- Datum: shoulder axis; x back, y up, z left from the parting. All in mm.
- Job: left shell of a toy robot's gearbox.
- Right shell: meets at z 0; four 2 × 20 screws at (x, y) (−9, 13.4), (±8.8, −20), (−9.2, −52.6).
- Arm coupling on the axis: flange 9 to z 9.8, journal 7 to z 11.6. Arm hub: 10.5 from z 12.
- Gear pin: diameter 2, y −12, ends at z 12.
- Output gear: on the axis, pitch circle 19, z 4.4 to 8.4.
- Motor: flat at z 4.05, y −50.4 to −25.4; nose 6.1 × 1.6 above it, centred on z −3.5.
- Battery tray: back at x −11.6, y −51 to 12.
- Head and board: 6.6 sockets at x 0, z 7, mouths at y 18.9 and −56.9, catch ledges 8 in.
- Switch knob: x −13.7, through the bottom.
- Loads: 3 N at z 46.9; 0.2 N m; drops.
- 60,000 a year.

Most interfaces lie along the shoulder axis, so I draw an ABS moulding that way: bearing, pin hole and screw holes then need no slides. Walls are 1.5 mm.

The coupling runs in a 7.1 mm bore between z 10 and 11.5. With 3 N on the pole, the near bearing carries 3 × (46.9 + 10.75) / 21.5 = 8 N. At 0.2 N m the output gear's teeth push with 0.2 / (0.0095 × cos 20°) = 22.4 N, which adds up to 22.4 × (6.4 + 10.75) / 21.5 = 18 N. That makes 26 N at most, or 3.4 MPa on the 7 × 1.1 mm that the lead-in leaves, under a tenth of ABS's strength. A recess outside it takes the arm's hub.

Two ribs stop 0.1 mm from the motor's flat. A third reaches past the parting and closes on its nose with 0.05 mm of play, which keeps the motor's pinion in mesh.

Each end carries one tapered peg, 6.5 mm across and 10 mm long. One flank is a prong 1.3 mm thick, strained about 1.5% as it goes in. Its barb has a sloping back, so a firm pull frees it.

The screw heads sit sunk in rings. A rib and a hollow tube stand on the outer side.

CAD program (CadQuery, mm):

```python
"""Left housing."""

import math
import cadquery as cq

DRAFT = 0.6  # degrees, on faces along the mould's pull; the coupling's bearing and the gear pin's hole are straight
GAP = 0.1  # between mouldings that lie side by side
PLAY = 0.2  # in running fits
GEAR_PLAY = 0.1  # in the gears' bores and the couplings' bearings, which are moulded to 0.03
LEAD_IN = 0.4
BARB, BARB_LAND = 0.35, 0.7  # how far a sprung catch reaches over its ledge, and how far past the ledge its crest ends
HOUSING_HALF, HOUSING_WALL, HOUSING_EDGE_R = 13.5, 1.5, 3.3
HOUSING_TOP, HOUSING_END, HOUSING_BACK = 18.5, -56.5, 14.2
BROW, CHIN = -14.2, -18.5  # depth of the front above and below the battery tray
HOUSING_PROFILE = [(CHIN, HOUSING_END, 3.6), (HOUSING_BACK, HOUSING_END, 12), (HOUSING_BACK, -19, 8), (12.6, -10.5, 5),
                   (HOUSING_BACK, -6, 6), (HOUSING_BACK, HOUSING_TOP, 13), (BROW, HOUSING_TOP, 3.6), (BROW, 0, 8), (CHIN, -30, 8)]
HOUSING_INSIDE = HOUSING_HALF - HOUSING_WALL
PEG_D, PEG_L, PEG_SPAN, PEG_DEPTH = 6.5, 10, 14, 0
PEG_FLUTE, PEG_FLUTE_FOOT, PEG_WEB = 2, 5, 2  # the flutes stop short of the root, where the peg is bent most
LATCH_ROOT, LATCH_AT, LATCH_T, LATCH_W = 0.6, 8, 1.3, 2.8  # a sprung prong on each peg, strained 1.5% as it goes in
LATCH_BACK = 30  # degrees from square: the barb's back lets go to a firm pull
PAD_HIGH, PAD_W = 0.4, 8
TUBE_Y, TUBE_D, TUBE_END, TUBE_FLARE_R = -44.5, 9.5, 32.5, 2.8
RIB_TOP, RIB_R, RIB_WALL, ARCH_R = 16, 9.8, 1.3, 10.4
RIB_GAPS, RIB_GAP = (39, 143), 2.2  # angles about the shoulder axis
SCREWS = [(-9, 13.4), (-8.8, -20), (8.8, -20), (-9.2, -52.6)]
RING_D = 7.2
RING_BORE = 4.9
SCREW_SEAT = 13.8
BOSS_D = 4.6
BOSS_TIE = 1.4
SCREW_CLEAR = 2.2
RECESS_D, RECESS_FLOOR = 11.2, 11.5
BEARING_BOSS_D, BEARING_FACE = 14, 10
PIN_BOSS_D, PIN_BOSS_FACE = 4.6, 8.7
CRADLES, CRADLE_RIB, CRADLE_W = (-29, -40), 1.2, 9
NOSE_RIB_W, SWITCH_RIB = 5, 1.2  # ribs that hold the motor's front boss and the switch's ends
CHEST_TOP = 12
CHEST_END = -51
CHEST_FRONT = 25
TRAY_BACK = 11.6
LID_SCREW_Y = 9
LID_SCREW_CLEAR = 2.4
MOTOR_FLATS = 15.1
MOTOR_BOSS_D = 6.1
MOTOR_BOSS_L = 1.6
MOTOR_Y, MOTOR_Z = -25.4, -3.5
MODULE = 0.5
STAGES = [(10, 38), (13, 35), (10, 38)]  # teeth of pinion and wheel, from the crown gear to the output
PIN_Y = -MODULE * sum(STAGES[0]) / 2
PIN_D = 2
PIN_L = 24
JOURNAL_D = 7
SWITCH_L = 8.5
SWITCH_TRAVEL = 2
SWITCH_DEPTH, SWITCH_FACE = -13.7, -53.8
SLIDER_L = 4.4
SLIDER_W = 3.8
SLIDER_OVERRUN = 0.3
SLIDER_FLANGE_L, SLIDER_FLANGE_T = 10, 1.3
NUT_AF = 4
FAR = 150  # past every piece


def tan(degrees):
    return math.tan(math.radians(degrees))


def polar(radius, degrees):
    return radius * math.cos(math.radians(degrees)), radius * math.sin(math.radians(degrees))


def outline(corners, plane="XY"):
    """A polygon through corners (x, y), or (x, y, radius) where it is rounded."""
    points = [corner[:2] for corner in corners]
    area = sum(a[0] * b[1] - a[1] * b[0] for a, b in zip(points, points[1:] + points[:1]))
    if area < 0:
        points = points[::-1]
    wire = cq.Wire.makePolygon([cq.Vector(x, y, 0) for x, y in points], close=True)
    for x, y, radius in (corner for corner in corners if len(corner) > 2):
        nearest = min(wire.Vertices(), key=lambda v: (v.Center() - cq.Vector(x, y, 0)).Length)
        wire = wire.fillet2D(radius, [nearest])
    base = cq.Workplane(plane)
    return base.add(wire.moved(cq.Location(base.plane))).toPending()


def turned(corners, plane="XZ"):
    """A body of revolution through corners (radius, along the axis), about the plane's upright axis."""
    return outline(corners, plane).revolve(360, (0, 0, 0), (0, 1, 0))


def block(xs, ys, zs, angle=DRAFT):
    """A drafted block between two x, two y and two z."""
    return (
        cq.Workplane("XY", origin=(sum(xs) / 2, sum(ys) / 2, zs[0]))
        .rect(abs(xs[1] - xs[0]), abs(ys[1] - ys[0]))
        .extrude(zs[1] - zs[0], taper=angle)
    )


def post(diameter, start, end, angle=DRAFT):
    """A round post or core pin on the Z axis, of that diameter at its start."""
    tip = diameter / 2 - abs(end - start) * tan(angle)
    return turned([(0, start), (diameter / 2, start), (tip, end), (0, end)])


def about(middle, size):
    return middle - size / 2, middle + size / 2


def housing_form(inset=0):
    """One half of the gearbox's skin, or what lies so far inside it."""
    profile = outline(HOUSING_PROFILE)
    if inset:
        profile = profile.offset2D(-inset)
    return (
        profile.extrude(HOUSING_HALF - inset, taper=DRAFT)
        .faces(">Z").edges().fillet(HOUSING_EDGE_R - inset)
    )


def peg():
    """A fluted peg on its pad, standing along Y on an end of the housing. One flank is a sprung prong with a ramped barb."""
    z, radius, top = PEG_SPAN / 2, PEG_D / 2, PAD_HIGH + PEG_L
    tip, catch, reach = radius - (PEG_L - LEAD_IN) * tan(DRAFT), PAD_HIGH + LATCH_AT, BARB + GAP
    sides, root = (LATCH_T - radius, GAP - PEG_FLUTE / 2), PAD_HIGH + LATCH_ROOT
    slit = [(sides[0], top + 1), *((x, root, LEAD_IN + GAP) for x in sides), (sides[1], top + 1)]
    flute = (sum(sides) / 2, PEG_FLUTE / 2)  # open into the slit
    barb = (
        turned([(0, catch), (tip - reach, catch), (tip, catch + reach * tan(LATCH_BACK)), (tip, catch + BARB_LAND),
                (tip - reach - LEAD_IN, top - GAP), (0, top - GAP)], "XY")
        .translate((-reach, 0, z))
        .intersect(block((-PEG_D, -PEG_FLUTE / 2), (0, FAR), about(z, LATCH_W), 0))
    )
    pad = (
        cq.Workplane("XZ", origin=(0, -1, 0))
        .moveTo(-PAD_W / 2, 0)
        .lineTo(PAD_W / 2, 0)
        .lineTo(PAD_W / 2, z)
        .threePointArc((0, z + PAD_W / 2), (-PAD_W / 2, z))
        .close()
        .extrude(-1 - PAD_HIGH)
    )
    slope = outline([(PAD_HIGH - z * tan(DRAFT), 0), (PAD_HIGH + 1, 0), (PAD_HIGH + 1, z), (PAD_HIGH, z)], "YZ")
    shaft = turned([(0, 0), (radius + PAD_HIGH * tan(DRAFT), 0), (tip, top - LEAD_IN), (tip - LEAD_IN, top), (0, top)], "XY")
    body = pad.cut(slope.extrude(PAD_W, both=True)).union(shaft.translate((0, 0, z))).union(barb)
    for way in (1, -1):
        body = body.cut(block(flute, (PAD_HIGH + PEG_FLUTE_FOOT, top + 1), (z + way * PEG_D, z + way * PEG_WEB / 2)))
        body = body.cut(outline(slit).extrude(-way * PEG_D, taper=DRAFT).translate((0, 0, z + way * PEG_D)))
    return body


def side_rib():
    """The rib round each side, with its arch over the output."""
    foot = HOUSING_HALF - 1

    def track(radius, start, end):
        return (
            cq.Workplane("XY", origin=(0, TUBE_Y / 2, start))
            .slot2D(2 * radius - TUBE_Y, 2 * radius, 90)
            .extrude(end - start, taper=DRAFT)
        )

    sector = (
        cq.Workplane("XY", origin=(0, 0, foot))
        .polyline([(0, 0), *(polar(2 * ARCH_R, angle) for angle in (RIB_GAPS[0], 90, RIB_GAPS[1]))])
        .close()
        .extrude(RIB_TOP - foot)
    )
    rib = (
        track(RIB_R, foot, RIB_TOP)
        .union(post(2 * ARCH_R, foot, RIB_TOP).intersect(sector))
        .cut(track(RIB_R - RIB_WALL, RIB_TOP, foot))
    )
    for angle in RIB_GAPS:
        gap = block((0, 2 * ARCH_R), about(0, RIB_GAP), (RIB_TOP, foot))
        rib = rib.cut(gap.rotate((0, 0, 0), (0, 0, 1), angle))
    return rib


def tray_window():
    return block((-CHEST_FRONT, PLAY - TRAY_BACK), (CHEST_END - PLAY, CHEST_TOP + PLAY), (0, HOUSING_HALF + GAP))


def slider_way():
    """The slot for the slider's knob, and the channel for its flange."""
    depths = about(SWITCH_DEPTH, SLIDER_W + 2 * PLAY)
    knob = block(depths, (HOUSING_END - 1, SWITCH_FACE), (0, (SLIDER_L + SWITCH_TRAVEL) / 2 + SLIDER_OVERRUN))
    flange = block(depths, (SWITCH_FACE - SLIDER_FLANGE_T - PLAY - GAP, SWITCH_FACE + 1),
                   (0, (SLIDER_FLANGE_L + SWITCH_TRAVEL) / 2 + SLIDER_OVERRUN))
    return knob.union(flange)


def housing_half(inside):
    """What both halves share, with one half's ribs inside."""
    root, tube = HOUSING_INSIDE + LEAD_IN, TUBE_D / 2
    flare = tube + TUBE_FLARE_R + LEAD_IN

    ribs = inside
    for x, y in SCREWS:
        ribs = ribs.union(post(BOSS_D, root, 0).translate((x, y, 0)))
    for (depth, y), wall in ((SCREWS[0], HOUSING_TOP), (SCREWS[-1], HOUSING_END)):  # the end bosses are tied to the wall
        ribs = ribs.union(block(about(depth, BOSS_TIE), (y, wall), (root, 0)))
    # block round the slider's channel
    ribs = ribs.union(block((CHIN, SCREWS[-1][0]), (HOUSING_END, SWITCH_FACE - GAP / 4), (root, 0)))
    # A rib at each end of the switch holds it against the slider's push
    ribs = ribs.union(block(about(SWITCH_DEPTH, SWITCH_RIB), (HOUSING_END, CHEST_END - PLAY - GAP), (root, SWITCH_L / 2 + GAP)))
    behind_nut = (LID_SCREW_Y - NUT_AF / 4, SCREWS[0][1])  # a rib that keeps the lid's nut in its pocket
    ribs = ribs.union(block((PLAY - TRAY_BACK, SCREWS[0][0]), behind_nut, (root, LID_SCREW_CLEAR / 2)))
    ribs = ribs.union(post(BEARING_BOSS_D, root, BEARING_FACE))
    ribs = ribs.union(post(PIN_BOSS_D, root, PIN_BOSS_FACE).translate((0, PIN_Y, 0)))
    ribs = ribs.intersect(housing_form(HOUSING_WALL / 2))

    half = housing_form().union(side_rib())
    for x, y in SCREWS:
        half = half.union(post(RING_D, HOUSING_HALF - HOUSING_EDGE_R, RIB_TOP).translate((x, y, 0)))
    arm = turned([(0, root), (flare, root), (flare, HOUSING_HALF),
                  (tube + PLAY, HOUSING_HALF, TUBE_FLARE_R), (tube, TUBE_END, LEAD_IN), (0, TUBE_END)])
    half = half.union(arm.translate((0, TUBE_Y, 0)))
    half = half.cut(post(PEG_D + PLAY, TUBE_END, HOUSING_HALF).translate((0, TUBE_Y, 0)))
    for y, turn in ((HOUSING_TOP, 0), (HOUSING_END, 180)):
        half = half.union(peg().rotate((0, 0, 0), (0, 0, 1), turn).translate((PEG_DEPTH, y, 0)))
    half = half.cut(housing_form(HOUSING_WALL)).union(ribs).cut(tray_window()).cut(slider_way())

    # Recess for the arm's hub, the coupling's bearing under it, and the gear pin's hole
    bore, hole = (JOURNAL_D + GEAR_PLAY) / 2, (PIN_D + GAP / 2) / 2
    recess = turned([(0, BEARING_FACE), (bore + LEAD_IN, BEARING_FACE), (bore, BEARING_FACE + LEAD_IN), (bore, RECESS_FLOOR),
                     (RECESS_D / 2, RECESS_FLOOR), (RECESS_D / 2 + GAP / 2, RIB_TOP), (0, RIB_TOP)])
    pin = turned([(0, PIN_BOSS_FACE), (hole + LEAD_IN, PIN_BOSS_FACE), (hole, PIN_BOSS_FACE + LEAD_IN),
                  (hole, PIN_L / 2 + GAP), (0, PIN_L / 2 + GAP)])
    return half.cut(recess).cut(pin.translate((0, PIN_Y, 0)))


def make_left_housing():
    root, flat = HOUSING_INSIDE + LEAD_IN, MOTOR_Z + MOTOR_FLATS / 2 + GAP
    # they keep the motor in its cradles
    front, rear = (block(about(0, CRADLE_W), about(y, CRADLE_RIB), (root, flat)) for y in CRADLES)
    half = housing_half(front.union(rear))
    # This rib shuts the bed of the motor's front boss, and keeps the pinion in mesh with the crown gear
    half = half.union(block(about(0, NOSE_RIB_W), about(MOTOR_Y + MOTOR_BOSS_L / 2, CRADLE_RIB),
                            (root, MOTOR_Z + (MOTOR_BOSS_D + GAP) / 2)))
    for x, y in SCREWS:
        half = half.cut(post(RING_BORE, RIB_TOP, SCREW_SEAT).translate((x, y, 0)))
        half = half.cut(post(SCREW_CLEAR, SCREW_SEAT, 0, -DRAFT).translate((x, y, 0)))
    return half


result = make_left_housing()
```
